The bare winding of a 220 V DC magnet coil needs an outer covering that insulates it and holds its two terminals.

- The winding is 114.9 mm across and 162.5 mm long, on a tube of 44.5 mm. Its outer edges are rounded, to a radius of 28.8 mm at the lower end and 8.8 mm at the upper. The washers at its ends are 164.9 mm apart and only 74 mm across, so they leave most of each end open.
- An earthed steel web lies 66 mm from the axis.
- Each terminal is a brass angle. Its foot is 16 mm wide, 1.5 mm thick and about 30 mm long, and lies along the coil with its inner face 59 mm from the axis. Its 8 mm blade points outward and must stay free from 5 mm beyond that face.
- The feet are on the side away from the web, 40° apart round the coil. They start 71.5 and 112.5 mm above the lower washer, at their blades, and run up from there.
- Screwdrivers push and twist on the blades.
- 73 W must escape, mostly through this covering, into dusty air.
- 1,500 coils a year.

The covering has to insulate and grip, yet let heat through. Glass tape can follow the rounded winding, go over its ends and tie down the terminals, which a ready-made sleeve could not do. Impregnating varnish turns tape and winding into one body, and enamel on top keeps dust out of the weave.

The tape is 1.2 mm thick on the outside and at both ends. Through the outside flow 73 / (π × 0.118 × 0.165) = 1,190 W/m². With the edges of its laps it averages 1.45 mm there. At 0.2 W/(m K), the tape then costs about 1,190 × 0.00145 / 0.2 = 9 K.

The edges of the laps rise another 0.35 mm, to a diameter of 118 mm. The terminals' feet lie on these, so there is tape between them and the wire. Further turns over each foot form a pad that stands 4 mm proud and covers the middle of the foot by 2.5 mm. It holds the foot against the screwdriver, so the soldered lead doesn't have to.

The part in FreeCAD (millimetres):

```python
"""Coil wrap. Varnished glass tape. The tags' feet lie on it, and further turns bind them down.

Z runs up the coil's axis from the lower washer's inner face, and the web lies toward +X.
"""

from math import sin, tan
import FreeCAD as App
import Part
from FreeCAD import Vector

YOKE_T = 8
WEB_H = 270
PIVOT_Z = 86
TAIL_DROP = 10
SHIM_T = 0.5
CAP_T = 10
CHEEK_T = 2
CUSHION_FITTED = 6.6
POLE_Z = PIVOT_Z - TAIL_DROP + SHIM_T
CORE_L = WEB_H - YOKE_T - POLE_Z - CAP_T
COIL_D, COIL_L, COIL_R, WRAPS, WRAP_RIDGE = 118, CORE_L - 2 * CHEEK_T - CUSHION_FITTED, (30, 10), 24, 0.35
FORMER_D = 44.5
WRAP_T = 1.2
TAGS, TAG_L = ((195, 160), (155, 201)), 18  # angle round the coil, and height from the foot of the web, where the wrap starts at 88.5
TAG_FOOT_W, TAG_FOOT_L, BINDING_R, BINDING_H = 16, 30, 28, 4
BLADE_T = 1.5
BLADE_W = 8
Z = Vector(0, 0, 1)


def outline(*points):
    """A face in the XZ plane, with corners at (x, z) or (x, z, corner radius)."""
    p, corners, edges = [Vector(q[0], 0, q[1]) for q in points], [], []
    for i, q in enumerate(points):
        start, mid, end = p[i], None, p[i]
        if len(q) > 2:
            a, b = (p[i - 1] - p[i]).normalize(), (p[(i + 1) % len(p)] - p[i]).normalize()
            half = a.getAngle(b) / 2
            start, end = p[i] + a * (q[2] / tan(half)), p[i] + b * (q[2] / tan(half))
            mid = p[i] + (a + b).normalize() * (q[2] / sin(half) - q[2])
        corners.append((start, mid, end))
    last = corners[-1][2]
    for start, mid, end in corners:
        if (start - last).Length > 1e-6:
            edges.append(Part.makeLine(last, start))
        if mid is not None:
            edges.append(Part.Arc(start, mid, end).toShape())
        last = end
    return Part.Face(Part.Wire(edges))


def revolved(face):
    """Turns a face once round the Z axis."""
    return face.revolve(Vector(0, 0, 0), Z, 360)


TAGS_ON_COIL = [
    App.Placement(Vector(0, 0, 0), App.Rotation(Z, angle))
    * App.Placement(Vector(COIL_D / 2, 0, z - POLE_Z - CAP_T - CHEEK_T), App.Rotation())
    for angle, z in TAGS
]


def make_coil():
    r, bore, top, (low, high) = COIL_D / 2 - WRAP_RIDGE - WRAP_T, FORMER_D / 2, COIL_L - WRAP_T, COIL_R
    coil = revolved(outline((bore, WRAP_T), (r, WRAP_T, low - WRAP_T), (r, top, high - WRAP_T), (bore, top)))
    lead = Part.makeCylinder(1.5, 3, Vector(-3, 0, TAG_FOOT_L - 4), Vector(1, 0, 0))
    return coil.fuse([lead.transformed(at.toMatrix()) for at in TAGS_ON_COIL]).removeSplitter()  # its two leads


def make_coil_tag():
    t = BLADE_T
    strip = outline((0, TAG_FOOT_L), (0, -t, 2 * t), (TAG_L, -t), (TAG_L, 0), (t, 0, t), (t, TAG_FOOT_L))
    blade = strip.translated(Vector(0, -BLADE_W / 2, 0)).extrude(Vector(0, BLADE_W, 0))
    # the foot takes the screwdriver's push and torque
    foot = Part.makeBox(t, TAG_FOOT_W, TAG_FOOT_L - 4, Vector(0, -TAG_FOOT_W / 2, 4))
    foot = foot.makeFillet(3, [e for e in foot.Edges if e.Length < 2 * t])
    hole = Part.makeCylinder(1.5, t, Vector(TAG_L - 5, 0, -t))
    return blade.fuse(foot).cut(hole).removeSplitter()


r, bore, lap, (low, high) = COIL_D / 2 - WRAP_RIDGE, FORMER_D / 2, (COIL_L - sum(COIL_R)) / WRAPS, COIL_R
winding, tag = make_coil(), make_coil_tag()
binding = revolved(outline(
    (0, -10), (BINDING_R - 5, -10), (BINDING_R, -3, 5),
    (BINDING_R, TAG_FOOT_L + 1, 5), (BINDING_R - 5, TAG_FOOT_L + 10), (0, TAG_FOOT_L + 10),
))

turns = []
for z in (low + i * lap for i in range(WRAPS)):  # turns of the tape
    turns += [(r, z), (COIL_D / 2, z + 1.5), (COIL_D / 2, z + lap - 1.5)]
wrap = revolved(outline((bore, 0), (r, 0, low), *turns, (r, COIL_L - high), (r, COIL_L, high), (bore, COIL_L)))

inward = App.Placement(Vector(BINDING_H - BINDING_R, 0, 0), App.Rotation(Z, 180))
wrap = wrap.fuse([binding.transformed((at * inward).toMatrix()) for at in TAGS_ON_COIL]).removeSplitter()
wrap = wrap.cut(Part.makeCylinder(bore, COIL_L))
wrap = wrap.cut(winding)
for at in TAGS_ON_COIL:
    wrap = wrap.cut(tag.transformed(at.toMatrix()))

result = wrap.removeSplitter()
Part.show(result)
```
